Hinge pin for the linkage that raises a robot's 1000 kg load.

- Each joint is an eye 20 mm wide between two plates 6 mm thick, with 0.5 mm of play on each side of the eye.
- The plates have 16 mm holes. The eye has a lined bronze bush with a 16 mm bore.
- The pin goes in from one side, must stay in without loosening, and must come out again for service.
- Worst load: 8.5 kN across the pin, from the eye to both plates.
- Motion: about 75 degrees to and fro, slowly, at every lift.
- Dusty hall, no regreasing.
- 16,500 a year.

At 16,500 a year, a pin with a head is best cold-headed from wire; turning the head from bar would cut nearly half of the bar away. I use 42CrMo4, induction-harden it and grind the shank, since the lined bush needs a hard, smooth partner.

- The shank is 15.96 mm, a running fit in the 16 mm bush. The bush sees 8500/(16 × 20) = 27 MPa.
- Bending between the plates is 4.25 kN × 8.5 mm = 36 N·m, or 90 MPa. Shear is 21 MPa.
- The head, 22 mm across and 3 thick, bears on one plate.
- A 12 mm groove starts 33 mm from the head, which is the two plates, the eye and its play. A snap-on clip in it holds the pin and comes off with a simple tool.
- Past the groove, 2.5 mm of full shank backs the clip, and a 1 mm taper leads the pin in.

CAD program (FreeCAD, mm):

```python
"""Link pin."""

import FreeCAD as App
import Part
from FreeCAD import Vector

CRANK_T = 20
LINK_T = 6
LINK_PLAY = 0.5
PIN_D = 16
PIN_HEAD = (22, 3)
CLIP = (12, 23, 1.3)
PIN_GRIP = CRANK_T + 2 * (LINK_T + LINK_PLAY)
LEAD = 0.5  # chamfer round the head's outer face


def turned(profile):
    """A solid of revolution about an upright axis, from (radius, z) points."""
    points = [Vector(r, 0, z) for r, z in profile]
    face = Part.Face(Part.makePolygon(points + points[:1]))
    return face.revolve(Vector(0, 0, 0), Vector(0, 0, 1), 360)


def drum(face):
    """All that lies inside a turned face."""
    return turned([(0, face[0][1]), *face, (0, face[-1][1])])


def link_pin_profile():
    """The head bears on z = 0."""
    shank, head, groove, end = PIN_D / 2 - 0.02, PIN_HEAD[0] / 2, CLIP[0] / 2, PIN_GRIP + CLIP[2] + 0.05
    return [
        (shank - 1, -end - 3.5),
        (shank, -end - 2.5),
        (shank, -end),
        (groove, -end),
        (groove, -PIN_GRIP),
        (shank, -PIN_GRIP),
        (shank, 0),
        (head, 0),
        (head, PIN_HEAD[1] - LEAD),
        (head - LEAD, PIN_HEAD[1]),
    ]


result = drum(link_pin_profile())
Part.show(result)
```
